The owner of a robot mower sets the cutting height by hand with this part, in nine settings over 320 degrees. Its datum is the shaft's axis and the deck below it. The shaft ends in a 9 mm square with 1 mm corners, which tops out 7 mm above the deck and has a 2.3 mm hole in its end for a thread-forming screw, 2.9 x 9.5 with a 5.5 mm head. The square's flats face the mower's nose and sides at a cutting height of 35 mm, 200 degrees anticlockwise from the highest setting. A 5 mm ball, pushed up with 8.5 N, sits in the deck 21.3 mm from the axis, at 90 degrees, counted anticlockwise from the nose as seen from above. A fixed stop on the deck covers 24 degrees, 328 to 352, from 23.8 to 27 mm off the axis and 3 mm high, and scale marks begin at 28 mm. The cutting unit's weight turns the shaft back with up to 0.12 N m. A flap closes over it, so stay below 18 mm. Damp grass dust and wet fingers are normal; 20,000 a year.

Nine settings over 320 degrees lie 40 degrees apart, so nine notches fill the whole circle. They are V-grooves with 45-degree flanks in the underside of the rim. There the ball's 8.5 N holds 8.5 x 21.3 = 180 N mm, more than the 120 N mm that would let the cutting unit sink.

Lifting a step takes both together, about 0.3 N m before friction. At 23 mm radius that is 13 N at the fingertips, so the rim gets 18 flutes. They begin 4 mm up and leave the notched edge whole.

A pointer 16 degrees wide reaches out to 27 mm. It reads the scale and also strikes the stop at both ends, since 16 + 24 + 320 make the full turn.

I mould it in acetal, because the ball slides on it at every click. The underside is cored between hub and rim, which avoids sink marks on top. A square socket takes the shaft, and a recess hides the screw's head. It is 14 mm tall.

The model, in CadQuery:

```python
"""Height knob. Origin 0.4 above the deck. Notches in its rim take the detent's ball, one for each 5 mm of cutting height."""

import math
import cadquery as cq


def polar(r, angle):
    return r * math.cos(math.radians(angle)), r * math.sin(math.radians(angle))


LEAN = math.tan(math.radians(0.6))  # draft of bosses, ribs and bores
SMALL_CLEAR = 3.3
SMALL_COVE = 1.2
SQUARE = 9
NOTCH_H = 2.6
KNOB_SOCKET = 6.8
GATE_ROOM = 0.6
KNOB_R = 23
KNOB_H = 14
CLICKS = 9
POINTER = 200
POINTER_HALF = 8


def post(root, tip, d, lean=LEAN):
    """A boss or core pin along z: d across at its tip, and wider toward its root."""
    length = root - tip
    return cq.Solid.makeCone(d / 2, d / 2 + lean * length, length, cq.Vector(0, 0, tip))


knob = (
    cq.Workplane("XZ")
    .polyline([
        (0, 0), (8.6, 0), (8.8, KNOB_H - 2.5), (KNOB_R - 3.6, KNOB_H - 2.5), (KNOB_R - 3.4, 0),
        (KNOB_R, 0), (KNOB_R - 0.3, KNOB_H - 1.5), (KNOB_R - 1.8, KNOB_H), (0, KNOB_H),
    ])
    .close()
    .revolve(360, (0, 0, 0), (0, 1, 0))
    .edges(cq.selectors.BoxSelector((-1, -1, KNOB_H - 2.6), (1, 1, KNOB_H - 2.4)))
    .fillet(SMALL_COVE)
)

a0, a1 = POINTER - POINTER_HALF, POINTER + POINTER_HALF
pointer = (
    cq.Workplane("XY")
    .moveTo(*polar(KNOB_R - 1, a0))
    .lineTo(*polar(KNOB_R + 4, a0))
    .threePointArc(polar(KNOB_R + 4, POINTER), polar(KNOB_R + 4, a1))
    .lineTo(*polar(KNOB_R - 1, a1))
    .threePointArc(polar(KNOB_R - 1, POINTER), polar(KNOB_R - 1, a0))
    .close()
    .extrude(3)
)
knob = knob.union(pointer)

# finger flutes
flute = post(KNOB_H + 1, 4, 8, 0.04)
knob = knob.cut(
    cq.Workplane("XY")
    .polarArray(KNOB_R + 2.6, 10, 360, 18)
    .eachpoint(lambda loc: flute.moved(loc), True)
)

notch = (
    cq.Workplane("XZ", origin=(0, KNOB_R + 1, 0))
    .polyline([(-NOTCH_H - 0.2, -0.2), (NOTCH_H + 0.2, -0.2), (0, NOTCH_H)])
    .close()
    .extrude(6)
)
for k in range(CLICKS):
    knob = knob.cut(notch.rotate((0, 0, 0), (0, 0, 1), 360 / CLICKS * k))

# round the land under the screw it is 0.6 deeper, to clear the mark that the moulding gate leaves on the shaft's end
sections = [
    cq.Workplane("XY", origin=(0, 0, z)).rect(SQUARE - 2, SQUARE - 2).offset2D(1 + by).val()
    for by, z in ((0.2, -1), (0.07, KNOB_SOCKET + GATE_ROOM))
]
socket = cq.Workplane(obj=cq.Solid.makeLoft(sections, True)).cut(
    cq.Workplane(obj=post(KNOB_H, KNOB_SOCKET, 5.2))
)
bore = cq.Workplane("XY", origin=(0, 0, 5)).circle(SMALL_CLEAR / 2).extrude(KNOB_H - 5)
head_room = cq.Workplane(obj=post(KNOB_H + 1, 9.3, 11)).faces("<Z").edges().fillet(SMALL_COVE)

result = knob.cut(socket).cut(bore).cut(head_room)
```
